Each side of the robot's forearm has a screwed cover over the wrist drive, and the joint has to keep out dust and splashes (IP54). There are two a robot, so 600 a year.

Origin is the wrist's axis, x toward the tool. The cover's flat rim is a disc of 55 mm radius with an 82 mm wide tail that ends at x = −151. Its hollow begins at 36 mm radius, and in the tail at 26 mm from the centre line and at x = −135. The forearm's face is flat too, with a 46 mm radius recess round the axis, whose 0.5 mm chamfer opens it to 46.5 at the face, and, on one side of the arm, a motor pocket reaching 35.5 mm from the centre line in the tail.

M3 screws pass at (−142, ±33), (−58, ±35) and (35, ±35). The covers come off for belt changes, and the seal should survive that.

Two flat faces and six screws suit a flat gasket, stamped from 1 mm rubber sheet. A cord in a groove would need the groove milled round a keyhole shape in every cover.

The outer edge stays 0.5 mm inside the cover's rim, so nothing shows or gets caught. The inner edge follows the cover's hollow. That makes a band 14.5 mm wide along the tail and 18.5 round the axis, broad enough to handle without tearing.

The forearm backs less of it: 8 mm round the recess, at most 5 mm beside the motor pocket, and only 1.3 mm between the recess and the holes of the two screws at x = 35. Those are the places to check for leaks, the two screws first: water that creeps in under their heads has only that strip to pass.

The screws draw it down from 1 to 0.8 mm, a fifth of its thickness. The 3.4 mm screw holes also hold it in place while the cover goes on. Being symmetrical about the centre line, it fits either side of the arm.

The part in build123d (millimetres):

```python
"""Side gasket."""

import math
from functools import cache
from build123d import *

FOREARM = 370
CLEARANCE = {3: 3.4, 4: 4.5, 5: 5.5, 6: 6.6, 8: 9, 10: 10.5, 12: 13.5}
SIDE_COVER_START = 219
SIDE_COVER = (41, 55)
SIDE_CROWN = (29, 39)
SIDE_SCREWS = (228, 33), (312, 35), (405, 35)
GASKET = 1


def path_of(corners):
    """Lines (start, end, None) and arcs (start, end, centre) round the corners (u, v) or (u, v, radius). A negative radius is a chamfer."""
    turns = []
    for before, here, after in zip(corners[-1:] + corners[:-1], corners, corners[1:] + corners[:1]):
        p, radius = Vector(*here[:2]), here[2] if len(here) > 2 else 0
        if radius:
            a, b = (Vector(*before[:2]) - p).normalized(), (Vector(*after[:2]) - p).normalized()
            half = math.acos(a.dot(b)) / 2
            reach = radius / math.tan(half) if radius > 0 else -radius
            turns.append((p + a * reach, p + b * reach, p + (a + b).normalized() * (radius / math.sin(half)) if radius > 0 else None))
        else:
            turns.append((p, p, None))
    path = []
    for turn, following in zip(turns, turns[1:] + turns[:1]):
        path += [piece for piece in (turn, (turn[1], following[0], None)) if (piece[1] - piece[0]).length > 1e-6]
    return path


def inset(corners, by):
    """The outline moved inward; outward, if by is negative."""
    turn = math.copysign(1, sum(a[0] * b[1] - b[0] * a[1] for a, b in zip(corners, corners[1:] + corners[:1])))
    moved = []
    for before, here, after in zip(corners[-1:] + corners[:-1], corners, corners[1:] + corners[:1]):
        p = Vector(*here[:2])
        a, b = (p - Vector(*before[:2])).normalized(), (Vector(*after[:2]) - p).normalized()
        p += Vector(-a.Y - b.Y, a.X + b.X) * (turn * by / (1 + a.dot(b)))
        moved.append((p.X, p.Y, max((here[2] if len(here) > 2 else 0) - by * turn * math.copysign(1, a.cross(b).Z), 0)))
    return moved


def sketch_of(corners, on=Plane.XY):
    edges = [Edge.make_line(a, b) if c is None else Edge.make_three_point_arc(a, c + ((a + b) / 2 - c).normalized() * (a - c).length, b) for a, b, c in path_of(corners)]
    with BuildSketch(on) as sketch:
        add(Face(Wire(edges)))
    return sketch.sketch


def prism(corners, on, height, mode=Mode.ADD, taper=0):
    extrude(sketch_of(corners, on), height, dir=on.z_dir, taper=taper, mode=mode)


def pillars(spots, on, d, height, mode=Mode.ADD):
    with Locations(*(on.location * Pos(u, v) for u, v in spots)):
        Cylinder(d / 2, height, align=(Align.CENTER, Align.CENTER, Align.MIN), mode=mode)


def keyhole(start, half, radius, corner, sweep=14):
    """A round end about the origin, with a straight tail that begins at u = start."""
    lean = math.acos((half + sweep) / (radius + sweep))
    reach = (radius * math.cos(lean) - half) / math.tan(lean) + radius * math.sin(lean)
    side = [(start, -half, corner), (-reach, -half, sweep), (-radius * math.tan(lean / 2), -radius, radius), (radius, -radius, radius)]
    return side + [(u, -v, r) for u, v, r in side[::-1]]


SIDE_SCREW_SPOTS = [(x - FOREARM, side * z) for x, z in SIDE_SCREWS for side in (1, -1)]


def side_crown(by=0):
    return keyhole(SIDE_COVER_START - FOREARM + 13 + by, SIDE_CROWN[0] - by, SIDE_CROWN[1] - by, 16 - by, 14 + by)


def side_rim():
    return keyhole(SIDE_COVER_START - FOREARM, *SIDE_COVER, 12)


def gasket_outlines():
    return inset(side_rim(), 0.5), side_crown(3)


@cache
def make_side_gasket():
    outer, inner = gasket_outlines()
    with BuildPart() as gasket:
        prism(outer, Plane.XY, GASKET)
        prism(inner, Plane.XY, GASKET, Mode.SUBTRACT)
        pillars(SIDE_SCREW_SPOTS, Plane.XY, CLEARANCE[3], GASKET, Mode.SUBTRACT)
    return gasket.part


result = make_side_gasket()
```
